A field robot's sensor head is a shallow box that needs a removable front. The datum is the centre of the front.

- The box is 151 mm high outside. Its sealing land has a flat front, and sides swept back 45 degrees from folds 382 mm apart, 104 mm long. The removable front's outside lies 7 mm off the land; its folds are 388 mm apart there, and its sides 116 mm long.
- Between land and front lies foam, pressed to 5 mm. M4 threads: ±161 across, ±67 high; on each side, 16 and 95 from the fold of the removable front's outside, ±67 high.
- A stereo camera, 175 × 30 mm, looks ahead from 20 above centre, close behind a glued pane.
- An M18 ultrasonic sensor looks ahead from 46 below centre.
- Four lamps, 30 × 100 mm, light the path's sides. Each has two M3 screws 87 apart and a lead in the middle.
- IP65 with hosing. Hands touch its edges.
- One per robot, 40 a year.

A single 2 mm sheet of 5052 forms front and sides, so there is no seam in front of the foam. It is laser-cut flat with all its holes, then bent.

Twelve screws press the foam, and a plain sheet could bow between them or sit askew. So the top and bottom edges have 16 mm lips, which stiffen the sheet and lap over the box like a lid's. The front is 156 mm high, which leaves 0.5 mm between each lip and the box. The lips are bent first. Their ends are cut back 22.5 degrees at the two folds, so that they don't collide when the sides swing back.

The camera's opening is 202 × 34 mm, wider than the camera, with 13 mm corners. The lamps stand upright on the sides, 31 and 76 mm from the fold, between the rows of M4 screws. Their M3 nuts are clinched into the sheet, and an 8 mm hole passes each lead.

Hands touch the edges, and square ones, as the laser leaves them, can cut. So before the sheet is bent, its outer edges are deburred and rounded to about 0.5 mm on both faces. The front edge of the camera's opening is rounded too, for whoever wipes the pane. This is done with a hand tool, which spares the holes for the clinched nuts: their edges must stay sharp for the nuts to hold. The program draws all edges square.

The part in CadQuery (millimetres):

```python
"""Head face."""

import math
import cadquery as cq

HEAD_H = 156
FACE_W, CHEEK_L, FACE_T = 388, 116, 2
FACE_LIP = 16
WINDOW = (202, 34)
WINDOW_R = 13
WINDOW_Y = 20
LAMP_SCREW_PITCH = 87
LAMPS_ALONG = (31, 76)
FACE_SCREW_X, FACE_SCREW_Y, CHEEK_SCREWS_ALONG = 161, 67, (16, 95)
HEAD_SONAR_Y = -46
CLEAR = {3: 3.4, 4: 4.5, 5: 5.5, 6: 6.6, 8: 9}
CLINCH = {3: (4.2, 6.3, 1.5), 4: (5.4, 7.9, 2), 8: (10.5, 12.7, 5.5)}  # shank, body, height
SONAR_HOLE = 18.3
SIDES = (1, -1)

# The outside of the right-hand swept-back end, x along it from the corner, z into the sheet
CHEEK = cq.Plane(origin=(FACE_W / 2, 0, 0), xDir=(1, 0, 1), normal=(-1, 0, 1))

LAMPS = [(along, 0) for along in LAMPS_ALONG]
LAMP_SCREWS = [(along, e * LAMP_SCREW_PITCH / 2) for along in LAMPS_ALONG for e in SIDES]
CHEEK_SCREWS = [(along, e * FACE_SCREW_Y) for e in SIDES for along in CHEEK_SCREWS_ALONG]


def setback(t, angle=90):
    """From the outside corner to the start of a bend whose inner radius is one thickness."""
    return 2 * t * math.tan(math.radians(angle / 2))


def bend(workplane, edge, angle):
    """The section of a bend that turns up from the edge of a sheet lying along the workplane's x."""
    def at(r, degrees):
        a = math.radians(degrees)
        return edge + r * math.sin(a), 2 * FACE_T - r * math.cos(a)

    return (
        workplane.moveTo(*at(2 * FACE_T, 0))
        .threePointArc(at(2 * FACE_T, angle / 2), at(2 * FACE_T, angle))
        .lineTo(*at(FACE_T, angle))
        .threePointArc(at(FACE_T, angle / 2), at(FACE_T, 0))
        .close()
    )


def face_lips(plane, x0, x1, mitres):
    """Lips along the top and bottom of one flat of the face, from x0 to x1, their ends cut back by those angles."""
    back = setback(FACE_T)
    start, end = ((FACE_LIP - back) * math.tan(math.radians(angle)) for angle in mitres)
    corners = [(x0, back), (x1, back), (x1 - end, FACE_LIP), (x0 + start, FACE_LIP)]
    wall = cq.Workplane("XZ", origin=(0, HEAD_H / 2, 0)).polyline(corners).close().extrude(FACE_T)
    lip = bend(cq.Workplane("YZ", origin=(x0, 0, 0)), HEAD_H / 2 - back, 90).extrude(x1 - x0).union(wall)
    lips = lip.union(lip.mirror("XZ"))
    return cq.Workplane(obj=lips.val().moved(plane.location))


crease, top = setback(FACE_T, 45), HEAD_H / 2 - setback(FACE_T)
half = FACE_W / 2 - crease

# Edges are drawn square; before bending, the outer ones and the window's front are rounded to 0.5, but not the clinch nuts' holes
window = (
    cq.Workplane("XY", origin=(0, WINDOW_Y, 0))
    .rect(*WINDOW)
    .extrude(FACE_T)
    .edges("|Z")
    .fillet(WINDOW_R)
)
front = (
    cq.Workplane("XY")
    .rect(2 * half, 2 * top)
    .extrude(FACE_T)
    .cut(window)
    .pushPoints([(0, HEAD_SONAR_Y)])
    .circle(SONAR_HOLE / 2)
    .cutBlind(2 * FACE_T)
    .pushPoints([(s * FACE_SCREW_X, e * FACE_SCREW_Y) for s in SIDES for e in SIDES])
    .circle(CLEAR[4] / 2)
    .cutBlind(2 * FACE_T)
    .union(face_lips(cq.Plane.named("XY"), 0.5 - half, half - 0.5, (22.5, 22.5)))
)

cheek = (
    cq.Workplane(CHEEK)
    .moveTo((crease + CHEEK_L) / 2, 0)
    .rect(CHEEK_L - crease, 2 * top)
    .extrude(FACE_T)
    .pushPoints(CHEEK_SCREWS)
    .circle(CLEAR[4] / 2)
    .cutBlind(2 * FACE_T)
    .pushPoints(LAMP_SCREWS)
    .circle(CLINCH[3][0] / 2)
    .cutBlind(2 * FACE_T)
    .pushPoints(LAMPS)
    .circle(8 / 2)
    .cutBlind(2 * FACE_T)
    .union(bend(cq.Workplane("XZ"), half, 45).extrude(top, both=True))
    .union(face_lips(CHEEK, crease + 0.5, CHEEK_L, (22.5, 45)))
)

result = front.union(cheek).union(cheek.mirror("YZ"))
```
